Water jets must be kept out where a drone's thin plastic canopy closes on the top rim of its skirt. From the centre, the rim runs from an opening 123.5 mm out at the flats and 157 mm at the cut corners to an outer edge at 133 and 164.5 mm, with ears of 6.5 mm radius round four screws at (±61, ±125.5). The outer edge is rounded to 3 mm, so the rim is flat only to about 130 and 161.5 mm. On the two sides without screws the canopy is hollow to 126 mm out, and its flat flange starts there. At the screws, round stops 6 mm across hold the two faces 3 mm apart. They are 5 mm high and stand on the plate under the skirt, through its 2 mm rim. The skirt has no screws, and only the seal's push holds it down on that plate. Two sides have no screws, and there the canopy may bow up until the gap is 4.5 mm. The canopy is 2 mm ABS, so the seal should push on it as gently as it can. It is opened for service, works from -20 to +40 °C, and 300 are needed a year.

The gap varies from 3 to 4.5 mm, so the seal must still press at the wide places without lifting the canopy further. Foam 6 mm thick is squeezed by half at the stops and by a quarter at mid-side. Foam of 4.5 mm would only just touch there.

The grade is the softest closed-cell EPDM, about 10 kPa at a quarter's squeeze. The ring covers roughly 7,800 mm², of which some 900 mm² lies under the canopy's hollow and is not pressed. Over the other 6,900 mm² that makes 69 N, and more in fact, since the foam is squeezed harder near the screws. The same push holds down the skirt, which weighs under 2 N. Closed cells keep water from soaking through.

The ring is one piece, so there is no joint to leak. It is 8.5 mm wide along the flats and 6.5 mm at the corners, follows the ears round the screws, and stays 1 mm inside the rim's outer edge. Its outermost 2 mm lies over the rounded edge, where the gap opens by up to 0.6 mm: at mid-side that makes 5.1 mm, and the foam is still squeezed by 0.9 mm. Inside that, about 4 mm of its width at mid-side is squeezed by the full quarter. Four 6 mm holes fit round the stops, which also locate it. A steel-rule die cuts outline and holes in one stroke.

The part in OpenSCAD (millimetres):

```openscad
// Canopy gasket.

$fn = 96;

SKIRT_HALF = 133;
SKIRT_CORNER = 164.5;
SKIRT_R = 20;
HATCH_HALF = 123.5;
HATCH_CORNER = 157;
HATCH_EAR_R = 6.5;
GASKET_T = 6;
GASKET_STOP = [6, 5];
CANOPY_SCREWS = [for (x = [-61, 61], y = [-125.5, 125.5]) [x, y]];

// A square whose corners are cut square to the diagonals, at that distance from the middle.
module octagon(half, corner, r) {
    cut = corner * sqrt(2) - half;
    offset(r = r) offset(delta = -r)
        polygon([
            [half, cut], [cut, half], [-cut, half], [-half, cut],
            [-half, -cut], [-cut, -half], [cut, -half], [half, -cut]
        ]);
}

// The opening in the skirt's top, with an ear for each canopy screw.
module hatch() {
    offset(r = 3.2) offset(delta = -3.2)
        difference() {
            octagon(HATCH_HALF, HATCH_CORNER, 10);
            for (p = CANOPY_SCREWS)
                translate(p) circle(r = HATCH_EAR_R);
        }
}

module gasket() {
    linear_extrude(height = GASKET_T)
        difference() {
            octagon(SKIRT_HALF - 1, SKIRT_CORNER - 1, SKIRT_R);
            hatch();
            for (p = CANOPY_SCREWS)
                translate(p) circle(d = GASKET_STOP[0]);
        }
}

gasket();
```
